- Closes a belt drive on the side of a welding robot's fork against spatter, dust and knocks. It carries no load and comes off for belt service.
- Datum: the fork's flat face, with x, y from the large pulley's axis. As one looks at the face, x points left and y up.
- Under it: a pulley 61 mm across at (0, 0); below that the flange of its shaft's housing, 77 mm across and 8 mm high with its screw heads; a flywheel 36 mm across at (−402, −46); the belt between them; a motor plate 4 mm high that reaches 37 mm above and below the flywheel's axis. The tallest piece stands 24.5 mm off the face.
- Threads in the fork: eleven M4, all 40.5 mm from the line (0, 0), (−290, −47), (−402, −47). They stand in pairs across it at 34, 96, 172 and 246 mm from (0, 0), another pair at x = −350, and one at (−442.5, −47).
- The joint is closed with liquid gasket.
- 1,500 a year.

The cover is a long shallow tray, 45 mm to each side of the pulleys' line, so about 492 × 137 mm. It is 30 mm high with a 4 mm wall, which leaves 26 mm inside and 1.5 mm over the tallest piece.

A sheet cover would need a deep-drawing tool, and a flange standing out round its rim for the gasket. Sand casting makes a thin tray like this rough and uneven. At 1,500 a year a steel gravity mould pays, and A356 fills 4 mm walls. Sides have 2° of draft, and the outer edge is rounded to 10 mm, which also sheds spatter.

The screws would be long if they went through the full height. So each has a notch in the side wall, open outward so that the mould draws, with an 8 mm foot. An M4 × 16 then gets 8 mm of thread. Inside, the wall bulges round each notch and stays close to 4 mm.

Only the sealing face, with 1.5 mm of stock, and the screws' holes and seats are machined.

The model, in build123d:

```python
"""Twist cover. The fork's face lies at y = 71, and the cover rises from it toward +y; the brief's y is z here."""

import functools
import math
from dataclasses import dataclass
from build123d import *

DRAFT, STOCK, COVER_STOCK = 1.5, 3, 1.5  # of the castings
FORK_FACES = (-55, 71)
COVER_SPINE, COVER_R, COVER_DEEP, COVER_WALL, COVER_FOOT = [(0, 0), (-290, -47), (-402, -47)], 45, 30, 4, 8


def across(y):
    """The plane of x and z at y; its normal points to -y."""
    return Plane.XZ.offset(-y)


def corners(wide, high, centre=(0, 0)):
    return [(centre[0] + u * wide / 2, centre[1] + v * high / 2) for u, v in ((1, 1), (-1, 1), (-1, -1), (1, -1))]


def outline(points):
    """A polygon through (u, v) or (u, v, corner radius)."""
    with BuildSketch() as sketch:
        with BuildLine():
            Polyline(*[p[:2] for p in points], close=True)
        make_face()
        for u, v, radius in (p for p in points if len(p) == 3):
            fillet(sketch.vertices().sort_by_distance((u, v, 0))[0], radius)
    return sketch.sketch


def wrapped(circles):
    """The outline of a band laid anticlockwise round circles (u, v, radius)."""
    runs = []
    for (u, v, r), (p, q, s) in zip(circles, circles[1:] + circles[:1]):
        a = math.atan2(q - v, p - u) - math.acos((r - s) / math.hypot(p - u, q - v))
        runs.append([Vector(u + r * math.cos(a), v + r * math.sin(a)), Vector(p + s * math.cos(a), q + s * math.sin(a))])
    with BuildSketch() as sketch:
        with BuildLine():
            for (start, end), (following, _) in zip(runs, runs[1:] + runs[:1]):
                Line(start, end)
                TangentArc(end, following, tangent=(end - start).normalized())
        make_face()
    return sketch.sketch


def panel(u0, u1, v0, v1, radius):
    return Pos((u0 + u1) / 2, (v0 + v1) / 2) * outline([(u, v, radius) for u, v in corners(u1 - u0, v1 - v0)])


def drafted(sketch, plane, high, edge=0.0, draft=DRAFT):
    """The sketch raised from a parting plane (or sunk, if high is negative) with draft, its far edge rounded."""
    face, way = (plane * sketch).face(), plane.z_dir * math.copysign(1, high)
    with BuildPart() as block:
        extrude(face if face.normal_at().dot(way) > 0 else -face, abs(high), taper=draft)
        if edge:
            fillet(block.faces().sort_by(Axis(plane.origin, way))[-1].edges(), edge)
    return block.part


def spun(profile, place=Location()):
    """A profile of (radius, level) or (radius, level, corner radius), revolved about the z of place."""
    with BuildPart() as solid:
        revolve((Plane.XZ * outline(profile)).faces(), Axis.Z)
    return place * solid.part


def spot(side, level, point=(0, 0)):
    """A place on a face that looks to side, such as "-Y", at that level of the axis; point gives the other two coordinates in their order."""
    k = "XYZ".index(side[1])
    origin, normal = [*point], [0, 0]
    origin.insert(k, level)
    normal.insert(k, int(side[0] + "1"))
    return Plane(tuple(origin), x_dir=(0, 1, 0) if k == 0 else (1, 0, 0), z_dir=tuple(normal)).location


def slab(sketch, plane, start, end, edge=0):
    """The sketch between two levels of the plane's normal."""
    with BuildPart() as solid:
        extrude((plane.offset(start) * sketch).faces(), end - start, dir=plane.z_dir)
        if edge:
            ends = solid.faces().filter_by(plane).sort_by(Axis(plane.origin, plane.z_dir))
            fillet(ends[0].edges() + ends[-1].edges(), edge)
    return solid.part


def polar(radius, angle):
    return radius * math.cos(angle), radius * math.sin(angle)


PITCH = {3: 0.5, 4: 0.7, 5: 0.8, 6: 1, 8: 1.25, 10: 1.5}
CLEARANCE = {3: 3.4, 4: 4.5, 5: 5.5, 6: 6.6, 8: 9, 10: 11}
COUNTERBORE = {3: 6.5, 4: 8, 5: 10, 6: 11, 8: 15, 10: 18}
DRILL_POINT = 140


@dataclass
class Feature:
    name: str
    side: str
    level: float

    def depth(self, floor):
        return (self.level - floor) * int(self.side[0] + "1")

    def sunk(self, profile, points):
        """A profile of (radius, depth), revolved at each point."""
        cutter = spun([(r, -depth) for r, depth in profile], Rot(0, 0, 17))
        return [spot(self.side, self.level, p) * cutter for p in points]


@dataclass
class Facing(Feature):
    """A flat: round if size is a diameter, else a rectangle with corners of R20."""
    centre: tuple
    size: object
    stock: float = STOCK + 1

    def room(self):
        if not isinstance(self.size, tuple):
            return self.sunk([(0, 0), (self.size / 2, 0), (self.size / 2, -self.stock), (0, -self.stock)], [self.centre])
        u, v = self.size[0] / 2, self.size[1] / 2
        return [slab(panel(-u, u, -v, v, 20), Plane(spot(self.side, self.level, self.centre)), 0, self.stock)]


@dataclass
class Drilled(Feature):
    """Holes of full diameter down to floor; seat is a counterbore (diameter, floor)."""
    points: list
    d: float
    floor: float
    seat: tuple = None
    point = DRILL_POINT

    def drill(self):
        """The drill's diameter, and the depth of its full diameter."""
        return self.d, self.depth(self.floor)

    def room(self):
        (drill, deep), top = self.drill(), self.depth(self.seat[1]) if self.seat else -0.5
        profile = [(0, -0.5), *([(self.seat[0] / 2, -0.5), (self.seat[0] / 2, top)] if self.seat else []), (self.d / 2, top), (self.d / 2, self.depth(self.floor))]
        if drill < self.d:
            profile += [(drill / 2, self.depth(self.floor)), (drill / 2, deep)]
        return self.sunk(profile + [(0, deep + drill / 2 / math.tan(math.radians(self.point / 2)))], self.points)


@dataclass
class Tapped(Drilled):
    fine: float = None

    @property
    def pitch(self):
        return self.fine or PITCH[self.d]

    def drill(self):
        return round(self.d - self.pitch + 0.01, 1), self.depth(self.floor) + 2 * self.pitch


def machine(features):
    """Cuts the features out of the part that is being built."""
    for feature in features:
        add(feature.room(), mode=Mode.SUBTRACT, clean=False)


@dataclass
class Screws:
    """A set of screws whose heads bear at a level and look to a side."""
    size: int
    length: float
    side: str
    level: float
    points: list
    standard: str = "ISO4762"
    washer: tuple = None  # under each head: standard, bore, outside, thick

    @property
    def seat(self):
        """The level at which the heads, or their washers, bear."""
        return self.level - (self.washer[3] if self.washer else 0) * int(self.side[0] + "1")

    def reach(self, extra):
        return self.level - (self.length + extra) * int(self.side[0] + "1")

    def tapped(self, name, level, side=None):
        """Their threads, in the face at that level."""
        return Tapped(name, side or self.side, level, self.points, self.size, round(self.reach(1.6 * PITCH[self.size]), 2))

    def passing(self, name, far, sunk_from=None, side=None):
        """Their clearance holes down to the far face, counterbored from a level if the heads are sunk."""
        seat = (self.washer[2] + 1 if self.washer else COUNTERBORE[self.size], self.seat) if sunk_from is not None else None
        return Drilled(name, side or self.side, sunk_from if seat else self.seat, self.points, CLEARANCE[self.size], far - 0.5 * int(self.side[0] + "1"), seat)

    def places(self):
        return [spot(self.side, self.level, p) for p in self.points]


COVER_SLOPE = math.atan(COVER_SPINE[1][1] / COVER_SPINE[1][0])
COVER_NOTCHES = ([(polar(-s, COVER_SLOPE), COVER_SLOPE + way * math.pi / 2) for s in (34, 96, 172, 246) for way in (1, -1)]
                 + [((-350, COVER_SPINE[2][1]), way * math.pi / 2) for way in (1, -1)] + [(COVER_SPINE[2], math.pi)])  # a point of the spine, and the way to the rim
COVER_HOLES = [(x + (COVER_R - 4.5) * math.cos(a), z + (COVER_R - 4.5) * math.sin(a)) for (x, z), a in COVER_NOTCHES]
NEAR_COVER_SCREWS, FAR_COVER_SCREWS = Screws(4, 16, "-Y", FORK_FACES[0] - COVER_FOOT, COVER_HOLES), Screws(4, 16, "+Y", FORK_FACES[1] + COVER_FOOT, COVER_HOLES)


def cover_outline(inset=0.0):
    with BuildSketch() as sketch:
        with BuildLine():
            FilletPolyline(*COVER_SPINE, radius=400)
            offset(amount=COVER_R - inset)
        make_face()
    return sketch.sketch


def cover_room(way):
    seat, boss = FORK_FACES[way > 0], spun([(0, -3), (8.2, -3), (9.2, COVER_DEEP), (0, COVER_DEEP)])
    with BuildPart() as room:
        add(drafted(cover_outline(COVER_WALL), across(seat - COVER_STOCK * way), -way * (COVER_DEEP + COVER_STOCK - COVER_WALL), 6, 2))
        add([spot("+Y" if way > 0 else "-Y", seat, p) * boss for p in COVER_HOLES], mode=Mode.SUBTRACT)
    return room.part


@functools.cache
def cover_casting(way):
    """The belt cover of the fork's -y side (-1) or +y side (1, this part) as cast, with a notch for each screw."""
    seat = FORK_FACES[way > 0]
    with BuildPart() as cover:
        add(drafted(cover_outline(), across(seat - COVER_STOCK * way), -way * (COVER_DEEP + COVER_STOCK), 10, 2))
        add(cover_room(way), mode=Mode.SUBTRACT)
        notches = [wrapped([(x, z, 5.4), (x + 9 * math.cos(a), z + 9 * math.sin(a), 7)]) for (x, z), (_, a) in zip(COVER_HOLES, COVER_NOTCHES)]
        add([drafted(notch, across(seat + way * (COVER_DEEP + 1)), way * (COVER_DEEP - COVER_FOOT), 0, 2) for notch in notches], mode=Mode.SUBTRACT)
    return cover.part


def cover_cuts(way):
    seat, screws = FORK_FACES[way > 0], FAR_COVER_SCREWS if way > 0 else NEAR_COVER_SCREWS
    return [Facing("sealing face", "-Y" if way > 0 else "+Y", seat, (-200, -23), (510, 150), 2), Drilled("screws", screws.side, screws.level + way, COVER_HOLES, CLEARANCE[4], seat - 0.5 * way, (9, screws.level))]


way = 1

with BuildPart() as cover:
    add(cover_casting(way))
    machine(cover_cuts(way))

result = cover.part
```
